Warm air from a drive's electronics, at most 160 m³/h, has to reach the outlet grille in the roof without mixing with the dusty air of the main duct beside it. It comes through two windows in an upright steel frame, each 126 x 26 mm, centred 89 mm either side of the middle and 26.5 mm below the roof's underside. The grille lies 1.5 mm above that underside, over an opening in the roof that is 330 mm wide and begins 7.5 mm behind the frame's rear face, and has 8 mm square holes at 10 mm pitch; its first three rows, 12.5, 22.5 and 32.5 mm behind the frame's rear face, are meant for this air, the fourth is not. Bolt heads of a choke begin 46.5 mm behind the frame, the frame is solid down to 69 mm below the roof, and the hood with the roof is lowered on last. Yearly need: 2,000.

The piece is an open box against the frame: a floor, a rear wall and two sides. The frame closes its front and the grille its top.

The rear wall decides whether the air stays apart. The third row of holes ends 36.5 mm behind the frame and the fourth begins at 38.5 mm. A wall of 1.5 mm sheet, from 37 to 38.5 mm, stands under the web between them and clears the bolt heads by 8 mm.

The box is 312 mm wide, which covers both windows and 31 holes in each row. These 93 holes give 5,950 mm², close to the windows' 6,550 mm². The floor lies just below the windows. The roof is open over the box: a top edge 0.5 mm under the roof would leave a slit of 2 mm up to the grille along the rear wall and the sides, about 750 mm² or an eighth of the holes' area, and the two airs could mix there. So the rear wall, and the sides from 10 mm behind the frame on, rise 1.5 mm higher, to 0.5 mm under the grille, which leaves about 190 mm² or 3%. The roof's opening passes them with 9 mm on either side and 2.5 mm in front, and nearer the frame the sides stay 0.5 mm under the roof, so the hood can come down freely. Another slit, 3 mm wide, runs along each end of the floor. A bead of neutral silicone, which doesn't attack zinc, closes it once the box is riveted on.

It is laser-cut and bent from galvanised steel. A flange 19 mm high turns down from the floor and takes three rivets at 130 mm pitch.

The part in build123d (millimetres):

```python
"""Bay flue, drawn where it stands in the drive.

x = 0 is the middle, y = -236.5 the frame's rear face and z = 1189.5 the roof's underside; y points to the rear, z up.
"""

import math
from build123d import *

def grid(us, vs):
    return [(u, v) for v in vs for u in us]


def row(count, pitch, middle=0):
    return [middle + (k - (count - 1) / 2) * pitch for k in range(count)]


THIN = 1.5
RIVET_HOLE = 4.9
HOOD_TOP = 1191
CHOKE_Y = -119
ROOM_Y = 2 * CHOKE_Y  # the front of the choke's room
FLUE_HALF, FLUE_Y, FLUE_Z, FLUE_FLANGE = 156, -198, 1147, 19  # the grille's three front rows let the electronics' air out
FLUE_RIVETS = grid(row(3, 130), [FLUE_Z - 12])


def plane(axis, at):
    """The plane square to an axis. Sketches on it read (y, z), (x, z) or (x, y)."""
    return {"X": Plane.YZ.offset(at), "Y": Plane.XZ.offset(-at), "Z": Plane.XY.offset(at)}[axis]


def pad(axis, start, end, sketch, mode=Mode.ADD, taper=0):
    """Extrudes a sketch from one coordinate to another."""
    way = Vector(*(axis == name for name in "XYZ")) * math.copysign(1, end - start)
    extrude(plane(axis, start) * sketch, amount=abs(end - start), dir=way, taper=taper, mode=mode)


def cut(axis, start, end, sketch, taper=0):
    pad(axis, start, end, sketch, Mode.SUBTRACT, taper)


def drill(axis, start, end, d, points):
    cut(axis, start, end, discs(d, points))


def discs(d, points=((0, 0),)):
    with BuildSketch() as sketch:
        with Locations(*points):
            Circle(d / 2)
    return sketch.sketch


def band(points, left, right, radius):
    """A band of even width beside a path, bent at each corner with that inner radius."""
    path = [Vector(*point) for point in points]
    ways = [(b - a).normalized() for a, b in zip(path, path[1:])]
    across = [Vector(-way.Y, way.X) for way in ways]
    with BuildSketch() as sketch:
        with BuildLine():
            for side in (left, -right):
                last = path[0] + across[0] * side
                for k, corner in enumerate(path[1:-1]):
                    angle = math.atan2(ways[k].cross(ways[k + 1]).Z, ways[k].dot(ways[k + 1]))
                    setback = (radius + (left if angle > 0 else right)) * math.tan(abs(angle) / 2)
                    start = corner - ways[k] * setback + across[k] * side
                    Line(last, start)
                    last = corner + ways[k + 1] * setback + across[k + 1] * side
                    TangentArc(start, last, tangent=ways[k])
                Line(last, path[-1] + across[-1] * side)
            for end in (0, -1):
                Line(path[end] + across[end] * left, path[end] - across[end] * right)
        make_face()
    return sketch.sketch


def fold(t, *points):
    """The section of a bent sheet, which lies to the left of the path."""
    return band(points, t, 0, t)


foot, web = ROOM_Y + 2 * THIN, FLUE_HALF - 2 * THIN - 0.5  # sealant closes the slits at the floor's ends
under_roof, under_grille = HOOD_TOP - THIN - 0.5, HOOD_TOP - 0.5
with BuildPart() as part:
    pad("X", -web, web, fold(THIN, (foot, FLUE_Z - FLUE_FLANGE), (foot, FLUE_Z), (FLUE_Y, FLUE_Z), (FLUE_Y, under_grille)))
    for low, high, gap in ((FLUE_Z + 4, under_roof, 0.5), (under_roof, under_grille, 10)):  # the upper part stands in the roof's opening, farther from the frame
        flank = [(FLUE_HALF, ROOM_Y + THIN + gap), (FLUE_HALF, FLUE_Y)]
        pad("Z", low, high, fold(THIN, *flank, *[(-x, y) for x, y in flank[::-1]]))
    drill("Y", foot, foot - THIN, RIVET_HOLE, FLUE_RIVETS)

result = part.part
```
